When an isolator frame is bolted to its breaker, one round guide on the breaker must set the frame's height. The same guide is pushed up or down with up to 4.5 kN if somebody forces the locked isolator. We need the piece that ties guide and frame together, 600 a year.

The guide is 18 mm across and sticks out level from the box. Its axis is the datum, and runs 16 mm from the inner face of the frame's steel cheek. Sideways the frame may sit 1.5 mm off either way, and must not be forced. A 10 mm plate lies on the cheek, with a tenon 16 mm high, from 18 to 34 mm above the axis, to locate your part.

Along the guide you have from 60 to 70 mm off the box; short of that an earthing pad stands on the cheek, and beyond it a sector turns. The tenon comes from the sector's side and ends 63 mm off the box. It hangs in the open air.

Height has to be held and width left free, so the guide runs in a slot and not in a hole. The slot is 18.4 mm high, which leaves 0.2 mm above and below. It is 21.4 mm wide, enough for the 1.5 mm either way.

The plate is 6 mm thick. The guide is round and the slot's edge straight, so at 4.5 kN they touch along a line, and the mild steel yields there. It stops yielding at about three times its yield point, 3 x 235 = 705 MPa, on a band 4,500 / (705 x 6) = 1.1 mm wide. Under a guide of 18 mm that is a dent 1.1² / (4 x 18) = 0.02 mm deep, which does no harm beside 0.2 mm of play.

Its straight edge, 90 mm high, is welded to the cheek. From there the slot's centre is only 16 mm away, so the load has a short lever. A notch 10 mm deep and 16.2 mm high takes the tenon and sets the slot's height before welding. Above the guide the plate is cut back at a slant.

Everything lies in one plane, so laser cutting makes the whole part. It is tumbled, then coated with the frame.

CAD program (FreeCAD, mm):

```python
"""Guide steady. Welded to the right cheek. It sets the frame's height on the interlock's guide, and bears that when the locked isolator is forced.

The guide's axis is at x = 464, y = 200. As fitted, x points to the cheek, y up, and z away from the box, from 63 mm off it.
"""

import FreeCAD as App
import Part
from FreeCAD import Vector

CUT_PLAY = 0.2  # of a turned piece in a laser-cut hole
FRAME_X = 480
INTERLOCK_X = 464
INTERLOCK_Z = 200
STOP_PLATE_T = 10
STEADY_T = 6
STEADY_Z = (164, 254)
STEADY_TENON_Z, STEADY_PLAY = (218, 234), 1.5  # the guide is free sideways, and held in height
INTERLOCK_GUIDE_D = 18


def upright_edges(shape, x):
    """The plate's upright edges at x."""
    return [e for e in shape.Edges
            if abs(e.CenterOfMass.x - x) < 1e-4 and abs(e.CenterOfMass.z - STEADY_T / 2) < 1e-4]


def oblong_hole(x0, x1, y, r):
    """Two circles and their common tangents."""
    a, b = Vector(x0, y - r, 0), Vector(x1, y - r, 0)
    c, d = Vector(x1, y + r, 0), Vector(x0, y + r, 0)
    wire = Part.Wire([
        Part.LineSegment(a, b).toShape(),
        Part.Arc(b, Vector(x1 + r, y, 0), c).toShape(),
        Part.LineSegment(c, d).toShape(),
        Part.Arc(d, Vector(x0 - r, y, 0), a).toShape(),
    ])
    return Part.Face(wire).extrude(Vector(0, 0, STEADY_T))


(low, high), nose = STEADY_Z, INTERLOCK_X - 20
corners = [(FRAME_X, low), (FRAME_X, high), (FRAME_X - 10, high), (nose, INTERLOCK_Z + 15), (nose, low)]
profile = Part.makePolygon([Vector(x, y, 0) for x, y in corners + corners[:1]])
steady = Part.Face(profile).extrude(Vector(0, 0, STEADY_T))
steady = steady.makeFillet(10, upright_edges(steady, nose))
steady = steady.makeFillet(5, upright_edges(steady, FRAME_X - 10))

guide_hole = oblong_hole(INTERLOCK_X - STEADY_PLAY, INTERLOCK_X + STEADY_PLAY, INTERLOCK_Z, INTERLOCK_GUIDE_D / 2 + CUT_PLAY)
steady = steady.cut(guide_hole)

notch = Part.makeBox(STOP_PLATE_T, STEADY_TENON_Z[1] - STEADY_TENON_Z[0] + CUT_PLAY, STEADY_T,
                     Vector(FRAME_X - STOP_PLATE_T, STEADY_TENON_Z[0] - CUT_PLAY / 2, 0))
steady = steady.cut(notch)

result = steady
Part.show(result)
```
